- Front rim of a changing top: the carer leans over it, and it keeps the child from rolling off.
- Datum: x from mid-width, y from mid-depth with the front negative, z from the rail's lower edge. A drawer front passes 3 mm below.
- End shells, 15 thick, begin at x = ±376 with their rims at z = 112. Mortises: 5.2 wide, 6.5 deep, centred on y = −220, z = 10 to 102.
- Outside: flat at y = −262 to x = ±270, then R200 corners.
- Deck edge butts at y = −247, centred on z = 9, with connector bolts (11 mm thread, 5 mm pilot) at x = 0 and ±224, and 8 mm dowels, 10 mm proud, at ±192.
- Pad surface: z = 55.5. Barrier at least 25 above it.
- Worst load: 250 N outward at mid-length, z = 76.
- Edges R1.5 or more; no fittings visible. 3,000 a year.

The lower the middle, the easier the reach; the barrier sets the limit at 80.5 mm. I take 86 mm, so the rail stands 30.5 mm above the pad, and sweep up in one arc to 112 mm at the shells.

The ends follow the body's corners, which calls for moulded plywood, 15 mm to match the shells. A 250 N push bends the rail between its end tenons. Even without the deck's help, the stress at mid-length, less the bolt pilot, is 250 x 752 / 4 / (81 x 15² / 6) = 15.5 N/mm², well within plywood's strength. The three bolts to the deck hold the lower edge in and cut the movement.

Tenons 5 mm thick reach 6 mm into the shells and line up the faces across 0.5 mm gaps. The pilots are blind, 12 mm deep, so the front stays clean. The long edges are rounded to 2 mm, since forearms rest there.

CAD program (FreeCAD, mm):

```python
"""Top rail."""

import math
import FreeCAD as App
import Part
from FreeCAD import Vector

WIDTH, DEPTH, CORNER = 940, 524, 200
SKIN = 15  # moulded panels
BOARD = 18  # base, deck, crossbars and battens
SEAM = 376  # centre to the shells' edges and to the faces of the inner walls
SEAM_GAP, GAP = 0.5, 3  # beside the fixed panels, and round the drawer fronts
EDGE_R = 2
FOOT_H, BOTTOM_RAIL_H, DEEP_FRONT_H, FRONT_H = 155, 86, 250, 190
RIM_Z, RIM_RISE = 969, 26  # the rim at its middle, and how much higher it is at the seams
INNER_Y = DEPTH / 2 - SKIN
RIM_R = (SEAM**2 + RIM_RISE**2) / (2 * RIM_RISE)
RAIL_HALF = SEAM - SEAM_GAP
BOLT_PILOT = 5
PILOT_DEPTH = 12
DOWEL_D = 8
DOWEL_IN_FACE = 10
LONG_CAMS, LONG_DOWELS = (-224, 0, 224), (-192, 192)
FRONT_HEIGHTS = (DEEP_FRONT_H, FRONT_H, FRONT_H)
TOP_RAIL_Z = FOOT_H + BOTTOM_RAIL_H + GAP + sum(h + GAP for h in FRONT_HEIGHTS)
TOP_RAIL_H = RIM_Z + RIM_RISE - TOP_RAIL_Z
TENON_Y, TENON_T, TENON_L, TENON_INSET = 220, 5, 6, 10


def plan(inset):
    """The body's outline, drawn in by inset, as a block of the rail's height."""
    width, depth = WIDTH - 2 * inset, DEPTH - 2 * inset
    block = Part.makeBox(width, depth, TOP_RAIL_H, Vector(-width / 2, -depth / 2, 0))
    uprights = [e for e in block.Edges if e.BoundBox.ZLength > 1]
    return block.makeFillet(CORNER - inset, uprights)


def rim_height(x):
    return RIM_Z + RIM_R - math.sqrt(RIM_R**2 - x**2)


# The front stretch of the curved wall, up to the sweep of the rim
end_h = rim_height(RAIL_HALF) - TOP_RAIL_Z
left_top, right_top = Vector(-RAIL_HALF, 0, end_h), Vector(RAIL_HALF, 0, end_h)
rim = Part.Arc(left_top, Vector(0, 0, RIM_Z - TOP_RAIL_Z), right_top).toShape()
sides = Part.makePolygon([right_top, Vector(RAIL_HALF, 0, 0), Vector(-RAIL_HALF, 0, 0), left_top])
elevation = Part.Face(Part.Wire([rim] + sides.Edges)).extrude(Vector(0, -DEPTH, 0))
rail = plan(0).cut(plan(SKIN)).common(elevation)

# The upper and lower edges, without those of the ends
rail = rail.makeFillet(EDGE_R, [e for e in rail.Edges if e.BoundBox.XLength > 1])

# Stub tenons on both ends
reach = SEAM_GAP + TENON_L
low, high = TENON_INSET, TOP_RAIL_H - TENON_INSET
coves = [  # the cutter leaves a cove at each end
    Part.makeCylinder(reach, 2 * TENON_T, Vector(SEAM + TENON_L, -TENON_Y - TENON_T, z), Vector(0, 1, 0))
    for z in (low, high)
]
tenon = Part.makeBox(
    reach, TENON_T, high - low, Vector(RAIL_HALF, -TENON_Y - TENON_T / 2, low)
).cut(coves)
rail = rail.fuse([tenon, tenon.mirror(Vector(0, 0, 0), Vector(1, 0, 0))]).removeSplitter()

# Pilots for cam bolts, and dowel holes, where the deck butts on the inner face
pilots = [
    Part.makeCylinder(BOLT_PILOT / 2, PILOT_DEPTH, Vector(x, -INNER_Y, BOARD / 2), Vector(0, -1, 0))
    for x in LONG_CAMS
]
dowels = [
    Part.makeCylinder(DOWEL_D / 2, DOWEL_IN_FACE + 0.5, Vector(x, -INNER_Y, BOARD / 2), Vector(0, -1, 0))
    for x in LONG_DOWELS
]

result = rail.cut(pilots + dowels)
Part.show(result)
```
